Between a swinging lever and the clamp that holds a welding torch, a connecting piece is needed that also lets the torch be tilted by about 12° each way and locked. From the clamp's pivot as datum, the lever offers a flat face with two M5 threads, both 54.5 mm to one side, 28 and 44 mm up. The clamp has a flat foot 28 mm across, centred 3 mm beyond the pivot, and on the pivot a round pilot, 10 mm across and 4 mm high, an M6 thread in its middle, and a 4 mm pin 10.5 mm above the pivot. Both faces lie in one plane. The lever works the torch with up to 7.6 N m, which twists the piece. It hangs near the arc; 60 are built a year.

Both neighbours face the same plane, so a flat plate joins them. It is milled from 6061 plate.

The sideways run toward the pivot carries the twist, and its size follows from that. At 32 mm high and 5 mm thick, 7.6 N m gives 3.3 × 7600 / (32 × 5²) = 31 MPa in shear, well inside what 6061-T6 bears. The thickness also suits the pivot: the clamp's pilot is 4 mm high, so it stays 1 mm below the surface and a washer can press the plate onto the foot.

The pivot hole is reamed to 10 mm. Above it, a curved slot 4.4 mm wide takes the pin and stops the tilt at 12° each way. The end round the pivot has a radius of 16 mm, which covers all but 1 mm of the foot's edge. The leg on the lever is 18 mm wide, with two 5.5 mm holes. The same moment bends it flatwise. At the lower hole 12.5 mm of width is left, so 6 × 7600 / (12.5 × 5²) = 146 MPa, the highest stress here and under yield.

CAD program (OpenSCAD, mm):

```openscad
// Link. The pivot is at y = -9, z = -22, not at the origin; y runs toward the lever, z is up, and the face on lever and foot is x = 0.

$fn = 144;
eps = 0.01;

CLEAR_5 = 5.5;
LEAD_IN = 0.5;

LEVER_FRONT = 38;
LEVER_T = 15;
LEVER_MID = LEVER_FRONT + LEVER_T / 2;
LINK_SCREWS = [[LEVER_MID, 6], [LEVER_MID, 22]];
LINK_T = 5;
LINK_FRONT = 35;
LINK_TOP = 30;
LINK_R = 16;
LINK_BLEND = 14;
TORCH_Y = -9;
CLAMP_AT = -22;
SWIVEL = 12;
SWIVEL_R = 10.5;
SWIVEL_PIN_D = 4;
SWIVEL_PILOT_D = 10;

back = LEVER_FRONT + LEVER_T;
knee = CLAMP_AT + LINK_R;
pivot = [TORCH_Y, CLAMP_AT];

function unit(v) = v / norm(v);
function polar(r, a) = r * [cos(a), sin(a)];

function arc(centre, r, start, turn) =
    let (n = max(2, ceil($fn * abs(turn) / 360)))
    [for (i = [0 : n]) centre + polar(r, start + turn * i / n)];

// The arc that rounds corner p between its neighbours a and b.
function rounded(a, p, b, r) =
    let (
        u = unit(a - p),
        w = unit(b - p),
        half = acos(u * w) / 2,
        centre = p + unit(u + w) * r / sin(half),
        first = p + u * r / tan(half) - centre,
        turn = (cross(u, w) < 0 ? 1 : -1) * (180 - 2 * half)
    )
    arc(centre, r, atan2(first[1], first[0]), turn);

// A profile through [u, v]; a third number rounds that corner.
module outline(points) {
    n = len(points);
    xy = [for (p = points) [p[0], p[1]]];
    polygon([
        for (i = [0 : n - 1])
            each len(points[i]) > 2
                ? rounded(xy[(i + n - 1) % n], xy[i], xy[(i + 1) % n], points[i][2])
                : [xy[i]]
    ]);
}

module drill(spots, d, depth) {
    for (p = spots)
        translate([p[0], p[1], -eps])
            cylinder(d = d, h = depth + 2 * eps);
}

// A fitting hole with its lead-in.
module ream(spots, d, depth) {
    drill(spots, d, depth);
    for (p = spots)
        translate([p[0], p[1], -eps])
            cylinder(r1 = d / 2 + LEAD_IN + eps, r2 = d / 2 - eps, h = LEAD_IN + 2 * eps);
}

module slot_arc(centre, r, start, sweep, width) {
    end = start + sweep;
    polygon(concat(
        arc(centre, r + width / 2, start, sweep),
        arc(centre + polar(r, end), width / 2, end, 180),
        arc(centre, r - width / 2, end, -sweep),
        arc(centre + polar(r, start), width / 2, start + 180, 180)
    ));
}

rotate([90, 0, 90])
difference() {
    linear_extrude(LINK_T)
        union() {
            outline([
                [back, LINK_TOP, 4],
                [LINK_FRONT, LINK_TOP, 4],
                [LINK_FRONT, knee, LINK_BLEND],
                [TORCH_Y, knee],
                [TORCH_Y, CLAMP_AT - LINK_R],
                [LINK_FRONT / 2, CLAMP_AT - LINK_R, 2 * LINK_BLEND],
                [back, knee, 2 * LINK_BLEND]
            ]);
            translate(pivot) circle(LINK_R);
        }
    ream([pivot], SWIVEL_PILOT_D, LINK_T);
    drill(LINK_SCREWS, CLEAR_5, LINK_T);
    translate([0, 0, -eps])
        linear_extrude(LINK_T + 2 * eps)
            slot_arc(pivot, SWIVEL_R, 90 - SWIVEL + 1, 2 * SWIVEL - 2, SWIVEL_PIN_D + 0.4);
}
```
